- Holds the upper end of a free-hanging loop of two hydraulic hoses on a crush that rises and falls.
- Datum: the single M8 screw of a bought twin hose clamp, on the bracket's rear face. The clamp's foot is 53 x 30 mm, and the hoses run vertically through it.
- Side rail: outer face 79 mm inboard of the datum, from 155 to 231 mm above it, and flat from 164 to 222 mm, between the tube's rounded corners.
- Load: the hoses weigh little, but someone will pull on them. Allow 300 N in any direction.
- The clamp must not shift, since it sets the loop's length.
- Slurry splashes.
- 40 a year.

The rail is above and inboard of the clamp, so the bracket goes out from the rail and then down. Cut from one flat plate, it needs no bend and no second weld.

A pull fore and aft is the worst, as it twists the 40 mm high root. With 9.53 mm plate, 300 N acting 185 mm below gives about 53 MPa of shear, and the 79 mm reach adds 39 MPa of bending. Together that is about 100 MPa, which S235 carries.

The seat is 70 x 50 mm and so supports the whole 53 x 30 mm foot; a smaller one would let the clamp rock on its one screw. The thickness also gives the M8 a thread of 1.2 diameters, tapped after welding.

The outer edge slopes inward from the seat up to the root. At the top of the drop about 43 mm of width is left, where the same pull gives 76 MPa. A 20 mm radius eases the inner corner.

The part in CadQuery (millimetres):

```python
"""Hose bracket. It hangs from the side rail and carries the upper clamp of the track hoses' loop.

The origin lies on the clamp screw's axis at half the plate's thickness, 4.8 in front of the rear face; x points outboard and y up.
"""

import cadquery as cq

T10 = 9.53
BIG = 76.2
PASSAGE = 800
OUT_X = PASSAGE / 2 + BIG
SIDE_RAIL_Z = 1078
LOOP_X = 555  # between the lift cylinders' hoses and the track
UPPER_CLAMP_Z = 885
HOSE_BRACKET_ROOT, HOSE_SEAT = (-28, 12), (70, 50)

root, (low, high) = OUT_X - LOOP_X, (SIDE_RAIL_Z + z - UPPER_CLAMP_Z for z in HOSE_BRACKET_ROOT)
x, z = HOSE_SEAT[0] / 2, HOSE_SEAT[1] / 2

bracket = (
    cq.Workplane("XY")
    .workplane(offset=-T10 / 2)
    .polyline([(root, high), (root, low), (-x, low), (-x, -z), (x, -z), (x, z), (0, high)])
    .close()
    .extrude(T10)
)
for corner, radius in [((-x, low, 0), 20), ((-x, -z, 0), 8), ((x, -z, 0), 8), ((x, z, 0), 40), ((0, high, 0), 30)]:
    bracket = bracket.edges("|Z").edges(cq.selectors.NearestToPointSelector(corner)).fillet(radius)

result = bracket.faces(">Z").workplane(origin=(0, 0, 0)).hole(8)
```
